The lower body of an indoor reception robot needs a clean white edge round its metal base deck. x is to the side and y to the back, from the neck axis; z is from the cover's lower edge.

- Deck: 368 × 355 mm with 24 mm corners, centred at y = -32.5, top face at z = 35. M4 nuts sit under it at (±110, -196) and (±110, 131).
- The hull under the deck also reaches up into the cover. Its back wall and leaning bow are 320 mm wide: the back wall's outer face is at y = 147 and ends at z = 24, and the bow ends at y = -211.9, just above z = 2. Its side flanges, which carry the deck, reach out to x = ±182.5 between z = 29.5 and z = 32.
- Four M5 screw heads, 9.5 mm wide, stand on the deck at (±173, -160) and (±173, 100) and must stay free.
- A trim ring stands on top at z = 37.5. Its foot is 378.8 × 365.8 mm outside and 2.7 mm wide.
- Track fenders end at z = -1, with their outer faces at x = ±190.
- Knocks from shoes and furniture, and damp cleaning.
- 1,000 a year.

What is wanted is a shallow frame, open below, that drops over the deck and can be wiped. ABS takes knocks and colour well, and a thousand a year justifies a mould.

The outline is 380 × 367 mm with 30 mm corners, so it lines up with the fenders below and the ring above. The 2.7 mm wall leans in 0.6 mm over its 37.5 mm height, which gives almost one degree of draft and brings the top edge exactly under the ring's foot.

A flange 2.5 mm thick turns about 26 mm inward and lies on the deck. It stiffens the long sides and holds the four 4.5 mm screw holes. The wall clears the deck's edge by about 2.7 mm, so the deck never wedges it open. The hull comes closer, to about 0.9 mm at the top of its back wall and 1.4 mm at the bow, so the wall can't grow thicker inward there.

At the M5 heads the flange has 12 mm wide notches, open to the inside. The cover can therefore be fitted with those screws in place or out. Both faces draw straight off a simple core.

CAD program (build123d, mm):

```python
"""Base cover."""

import math
from build123d import *

LEFT = (-1, 0, 0)
BACK = (0, 1, 0)
UP = (0, 0, 1)
SIDES = (-1, 1)
CLEAR = {3: 3.4, 4: 4.5, 5: 5.5, 6: 6.6}  # clearance holes, ISO 273


def pairs(x, *ys):
    """Places to the left and the right of the middle."""
    return [(s * x, y) for y in ys for s in SIDES]


DECK_SCREWS = pairs(173, -160, 100)
COVER_SCREWS = pairs(110, -196, 131)
THIN = 2.5
BASE_OUTLINE = (190, 216, 151, 30)
COVER_H = 37.5


def plan(outline, inset=0, z=0):
    """A cover's outline, drawn in by inset."""
    half, front, back, corner = outline
    with BuildSketch(Plane.XY.offset(z)) as sketch:
        with Locations((0, (back - front) / 2)):
            RectangleRounded(2 * (half - inset), front + back - 2 * inset, max(corner - inset, 2))
    return sketch.sketch.face()


def band(outline, *section):
    """A section of (inset, z) swept round a cover's outline."""
    half, front, back, _ = outline
    with BuildPart() as solid:
        with BuildSketch(Plane((half, (back - front) / 2, 0), LEFT, BACK)):
            with BuildLine():
                Polyline(*section, close=True)
            make_face()
        sweep(path=plan(outline).outer_wire())
    return solid.part


def holes(d, places, way=UP, deep=20):
    """Round cutters along way, centred on each place."""
    return [Solid.make_cylinder(d / 2, deep, Plane(Vector(place) - Vector(way) * deep / 2, z_dir=way)) for place in places]


under = COVER_H - THIN
with BuildPart() as cover:
    add(band(BASE_OUTLINE, (0, 0), (0.6, COVER_H), (26.1, COVER_H), (26, under), (3.3, under), (2.7, 0)))
    add(holes(CLEAR[4], [(x, y, under) for x, y in COVER_SCREWS]), mode=Mode.SUBTRACT)
    with BuildSketch(Plane.XY.offset(under)):  # clear of the deck's screws
        with Locations(*[(math.copysign(abs(x) - 8, x), y) for x, y in DECK_SCREWS]):
            SlotCenterToCenter(16, 12)
    extrude(amount=THIN, mode=Mode.SUBTRACT)

result = cover.part
```
